The two legs of a robot's portal frame lean 17° outward toward their feet. A tie at mid-height keeps them from spreading or folding in.

- Datum: the frame's middle line, at the height of the middle screws.
- Each leg is 25 mm thick and offers three M5 threads in its front edge, along its lean: 313.8 mm out and 14.3 up, 318.2 mm out at the datum's height, and 322.6 mm out and 14.3 down.
- Load: 400 N of push or pull along the tie.
- It may not stand out beyond the legs' outer faces, where cables run.
- The frame is bolted to a space station and is shaken at launch.
- Two a year.

Pull is no problem for a thin strip; push decides. I take a flat strip 50 mm wide and 4 mm thick. Between the middle screws it is 636 mm long, and would buckle at π² x 69,000 x 267 / 636² = 450 N if its ends were free to turn. Screwed flat against the legs, it holds more. At 3 mm it would hold only 190 N on the same reckoning.

The width comes from the screws: their row is 29 mm high, and 50 mm leaves about 8 mm of metal beyond the outer holes. Three screws in line with each leg also resist racking, which one couldn't.

The ends are cut parallel to the legs and finish flush with their outer faces, with 3 mm corners. Outline and 5.5 mm holes come from one laser cut in 6061 sheet, and nothing has to be bent or machined.

The part in CadQuery (millimetres):

```python
"""Strut. x runs across the frame, y up, and z forward from the legs' front edges. The brief's datum is at x = 0, y = 387."""

from math import cos, radians, tan
import cadquery as cq

CLEARANCE = {3: 3.4, 4: 4.5, 5: 5.5, 6: 6.6}
LEG_LEAN, LEG_TOP_X, LEG_TOP_Z, LEG_THICK = 17, 188, 770, 25
STRUT, STRUT_Z, STRUT_THICK, STRUT_SCREW_PITCH = 50, 387, 4, 15


def leg_x(z):
    return LEG_TOP_X + (LEG_TOP_Z - z) * tan(radians(LEG_LEAN))


def strut_outline():
    out = LEG_THICK / cos(radians(LEG_LEAN))
    half = [(leg_x(z) + out, z) for z in (STRUT_Z - STRUT / 2, STRUT_Z + STRUT / 2)]
    return half + [(-x, z) for x, z in reversed(half)]


def strut_holes():
    """The screws sit along the middle of each leg's thickness."""
    middle = LEG_THICK / 2 / cos(radians(LEG_LEAN))
    heights = [STRUT_Z - STRUT_SCREW_PITCH * k * cos(radians(LEG_LEAN)) for k in (-1, 0, 1)]
    return [(side * (leg_x(z) + middle), z) for side in (-1, 1) for z in heights]


result = (
    cq.Workplane("XY")
    .polyline(strut_outline())
    .close()
    .extrude(STRUT_THICK)
    .edges("|Z")
    .fillet(3)
    .faces(">Z")
    .workplane(origin=(0, 0, 0))
    .pushPoints(strut_holes())
    .hole(CLEARANCE[5])
)
```
